Datum: a potentiometer's mounting face, Z along its shaft. The spool winds 0.7 mm string and turns the wiper: 51 mm out and 7 back from the open hand.

The shaft is 6 mm, ends at Z = 15 and has a slit 1 wide and 6.5 deep. With the hand open the slit points to 90°, 45° off the anticlockwise stop; total travel is 300°. The bush is 7 mm, to Z = 6.5; the nut ends at 3.4.

A 3 mm wide spiral spring lies at Z = 6.5 to 9.5 in a cup of 9.3 mm radius, 10.5 outside, ending at 9.6. A shim with a 10 mm bore lies under it. Round the cup runs a trough out to 13.35 mm radius, floor at 2.6, outer wall up to 5.4. In it stand a screw's head at −90° and, beside that, a block up to 5.4 with its free face at −65°.

The lid leaves 15.3 mm radius, and 13.2 in Z. A snag pulls 23 N, which the potentiometer can't hold. 500 a year.

The 51 mm out must come in 240°, which needs 12.2 mm of radius; the 7 back in 45° need only 8.9. I wind on 13, so the string's middle runs at 13.35, which gives 56 mm out and 10.5 back. The rims are 14.9 in radius: the 0.4 gap to the lid is too narrow for the string.

A web 0.9 thick and 2.6 deep sits in the shaft's slit and turns the wiper. Neither it nor the potentiometer should take a snag's 23 × 13.35 = 307 N mm. So a dog hangs into the trough and meets the block after 240°, 15° before the potentiometer's end. It takes 307 / 12 = 25.6 N. At its root, 1.95 × 5.2 mm, that bends it at 4.4 MPa.

The hub, 9.8 across, reaches down through the shim to just above the nut, and a slot in it holds the spring's inner end. The knot sits in a 4 mm pocket.

It is PLA, printed on its outer flange. The groove's other flank rises at 45°, so it needs no supports.

The part in CadQuery (millimetres):

```python
"""Spool. Slides on the shaft, and is keyed in its slit. The key only turns the wiper: at the end of the pay-out the dog takes the string's pull.
The hub floats between the nut and the cover's bead, which keeps the running gaps."""

import cadquery as cq

PLAY = 0.2  # a side, on printed slides
WALL = 1.2
LEAD_IN = 0.4
POT_TRAVEL = 300
POT_SPARE = 45
BUSH_D = 7
BUSH_L = 6.5
SHAFT_D = 6
SLIT_W = 1
NUT_T = 2
COVER_D = 33.5
COVER_TO = 14.4
COVER_FACE = 1
SPIGOT_R = COVER_D / 2 - WALL - PLAY
RIM_LAND = 0.6
TROUGH_R = SPIGOT_R - 2  # inside the spigot
NUT_Z = 1.4
CUP_R = 9.3
CUP_TO = 9.6
CUP_SLOT = 1
SHIM_BORE = 10
SPOOL_R, SPOOL_FROM, SPOOL_TO, SPOOL_FLANGE = 14.9, 5.8, COVER_TO - COVER_FACE - 2 * PLAY, 1.6
HUB_R, HUB_FROM, KEY_L = (SHIM_BORE - PLAY) / 2, NUT_Z + NUT_T + PLAY, 2.6
WINDING_R = 13
STOP_EARLY, BLOCK_ARC, DOG_ARC, DOG_H = 15, 25, 25, 2.6
BLOCK_FROM = -90  # the block begins at the reel's screw, so that the dog never passes that head
PAY_OUT = POT_TRAVEL - POT_SPARE - STOP_EARLY
KNOT_POCKET_D, KNOT_POCKET_R, KNOT_POCKET_Z = 4, 8, 10.8
EYE_D = 2

bore, over_bush = SHAFT_D / 2 + PLAY / 2, BUSH_D / 2 + 2 * PLAY
recess, web, root = CUP_R + WALL + 0.5, CUP_TO + 2 * PLAY, SPOOL_FROM + RIM_LAND + SPOOL_R - WINDING_R

body = (
    cq.Workplane("XZ")
    .polyline([
        (bore, BUSH_L + 2 * PLAY + LEAD_IN), (bore + LEAD_IN, BUSH_L + 2 * PLAY), (over_bush, BUSH_L + 2 * PLAY), (over_bush, HUB_FROM),
        (HUB_R - LEAD_IN, HUB_FROM), (HUB_R, HUB_FROM + LEAD_IN), (HUB_R, web), (recess, web), (recess, SPOOL_FROM), (SPOOL_R, SPOOL_FROM),
        (SPOOL_R, SPOOL_FROM + RIM_LAND), (WINDING_R, root), (WINDING_R, SPOOL_TO - SPOOL_FLANGE), (SPOOL_R, SPOOL_TO - SPOOL_FLANGE),
        (SPOOL_R, SPOOL_TO), (bore, SPOOL_TO),
    ])
    .close()
    .revolve(360, (0, 0), (0, 1))
)
dog = (
    cq.Workplane("XZ")
    .moveTo(recess, SPOOL_FROM - DOG_H)
    .rect(TROUGH_R - 2 * PLAY - recess, DOG_H, centered=False)
    .revolve(DOG_ARC, (0, 0), (0, 1))
    .rotate((0, 0, 0), (0, 0, 1), BLOCK_FROM + BLOCK_ARC + PAY_OUT)
)
# takes the spring's inner end
spring_slot = cq.Workplane("XY", origin=(0, -HUB_R, 0)).box(CUP_SLOT, HUB_R, web, centered=(True, True, False))
# key, in the shaft's slit
key = cq.Workplane("XY", origin=(0, 0, SPOOL_TO - KEY_L)).box(SLIT_W - PLAY / 2, SHAFT_D + 2, KEY_L, centered=(True, True, False))
knot_pocket = cq.Workplane("XY", origin=(-KNOT_POCKET_R, 0, KNOT_POCKET_Z)).circle(KNOT_POCKET_D / 2).extrude(SPOOL_TO)
# the string's way to its knot
eye = cq.Workplane("XY", origin=(-WINDING_R - 1, 0, KNOT_POCKET_Z)).box(
    WINDING_R + 1 - KNOT_POCKET_R, EYE_D, 1.2, centered=(False, True, False)
)

result = body.union(dog).cut(spring_slot).union(key).cut(knot_pocket).cut(eye)
```
